Thirty copper contact fingers stand in a circle, one every 12 degrees, and grip a round 49 mm stud. When the stud is withdrawn, ring springs press the fingers inward. This part stops them at the right diameter and keeps them evenly spaced.

Measure radii from the circle's axis.
- Each finger is 4 mm thick and stands radially. On its inner edge, at radius 28 mm, it has a notch 2.4 mm wide along the axis. The notch's floor must rest at radius 30.5 mm.
- The springs' inner side lies at radius 35 mm.
- At full depth the stud passes right through the part. It may arrive 2 mm off centre.
- With the stud in, the fingers lift and must be free to tilt slightly.

The fingers carry 1,250 A, 50 Hz, close by. Indoor air. We need 9,000 a year.

The fingers' notches can carry the part themselves, so it needs no fastening: a flat plate 1.5 mm thick floats in the 2.4 mm notches. The 0.9 mm of play lets the fingers tilt when the stud lifts them.

Thirty slots, open outward, take the fingers. They are 4.2 mm wide for 4 mm fingers, and their floors lie at radius 30.5 mm, where the notches come to rest. The teeth between them reach out to 33.8 mm, which keeps the fingers apart and stays 1 mm inside the springs.

The bore is 55 mm. A 49 mm stud has 3 mm all round, so one that arrives 2 mm off centre still passes. This leaves a closed band 3 mm wide under the slots to take the springs' inward pressure.

Stainless 304 needs no coating and is practically non-magnetic, so the alternating field hardly heats it. The whole outline is flat, and one press stroke blanks and pierces it. Tumbling takes off the burrs.

The model, in CadQuery:

```python
"""Tulip ring. With the stud withdrawn, the ring springs press the fingers on this ring."""

import cadquery as cq

COMB_T = 1.5
COMB_ROOT = 30.5
RING_BORE = 55
FINGERS = 30
FINGER_T = 4
FINGER_BACK = 37

SLOT_L = 10

bore = RING_BORE
root = COMB_ROOT

plate = (
    cq.Workplane("XY")
    .polygon(FINGERS, 2 * (FINGER_BACK - 3))
    .circle(bore / 2)
    .extrude(COMB_T)
)

slots = (
    cq.Workplane("XY")
    .polarArray(root + SLOT_L / 2, 0, 360, FINGERS)
    .rect(SLOT_L, FINGER_T + 0.2)
    .extrude(COMB_T)
)

result = plate.cut(slots)
```
